A lift motor's controller is hidden inside a drone's boom and gets no air of its own. Design the part outside the boom that helps it shed heat.

Distances run along the boom from the motor's axis. The boom is an aluminium box tube, 25 wide, 20 high, wall 1.2, corner radius 2. The controller, 52 long, begins at 64 and lies flat against the inside of the top wall. It has two M3 threads, at 69 and 81 on the centreline, and the boom is drilled above them. The motor's housing, 28.4 wide, ends at 61, and the part should meet it neatly.

Expect some 15 W of heat in hover, for a few minutes at a time, in rotor wash at up to 40 °C. Rain. 240 a year.

Heat comes through the boom's top wall, so the part must be metal, in close contact there, and have surface in the rotor wash. A plate on top would do the first. A closed collar also leads heat round to the sides and underside, but the aluminium boom does that by itself, so only the surface that the collar adds counts.

It is a box section of 6061, 28 x 23 mm with a 1.4 mm wall, and has fins on both sides. No stock tube has that size, and some 6 m a year don't pay for a die, so I cut it from solid bar, the opening by wire erosion and the gaps between the fins with a 4 mm cutter. Inside it measures 25.2 x 20.2, so it slides over the boom with 0.1 mm all round, filled by adhesive. It is 26 mm long and starts at 61, against the motor's housing, whose width the box nearly matches; the fins stand out 5.8 mm beyond the housing on each side.

Without fins it would add too little surface: the box's outside is 2540 mm², and the boom under it already has 2250, so the gain is 13%. It therefore has five upright fins on each side, standing across the boom, 1.5 mm thick, 23 mm high and 6 mm deep, with gaps of 4.6 mm for the wash. Their faces add 10 x 2 x 23 x 6 = 2760 mm², which more than doubles the surface, and the top stays free for the screws.

Two 3.4 mm holes in the top, 8 and 20 mm from the end at the motor's housing, take the controller's screws. They pull controller, boom and collar together where the heat passes. Anodising keeps off corrosion and helps the surface radiate. The controller's temperature in a long hover is still to be measured.

The part in CadQuery (millimetres):

```python
"""Collar. Spreads the heat of the motor controller that is screwed under it.

x runs along the boom from the collar's end at the motor's housing, 61 from the motor's axis; y and z are measured from the middle of the boom, z up.
"""

import cadquery as cq

CLEAR = {2: 2.4, 3: 3.4, 4: 4.5, 5: 5.5}  # clearance holes for metric screws
COLLAR_AT, COLLAR_R, COLLAR = 61, 2.5, (28, 23, 1.4, 26)  # width, height, wall, length
COLLAR_FINS = (5, 1.5, 6)  # number on each side, thickness, depth
ESC_SCREW_X = (69, 81)

w, h, wall, length = COLLAR
count, thick, depth = COLLAR_FINS

collar = cq.Workplane("YZ").rect(w, h).extrude(length).edges("|X").fillet(COLLAR_R)
fins = (
    cq.Workplane("XY")
    .pushPoints([(k * (length - thick) / (count - 1), 0) for k in range(count)])
    .box(thick, w + 2 * depth, h, centered=(False, True, True))  # each plate makes a fin on both sides
)
opening = (  # the opening for the boom
    cq.Workplane("YZ")
    .rect(w - 2 * wall, h - 2 * wall)
    .extrude(length)
    .edges("|X")
    .fillet(COLLAR_R - wall)
)
screws = (
    cq.Workplane("XY")
    .pushPoints([(x - COLLAR_AT, 0) for x in ESC_SCREW_X])
    .circle(CLEAR[3] / 2)
    .extrude(h)
)

result = collar.union(fins).cut(opening).cut(screws)
```
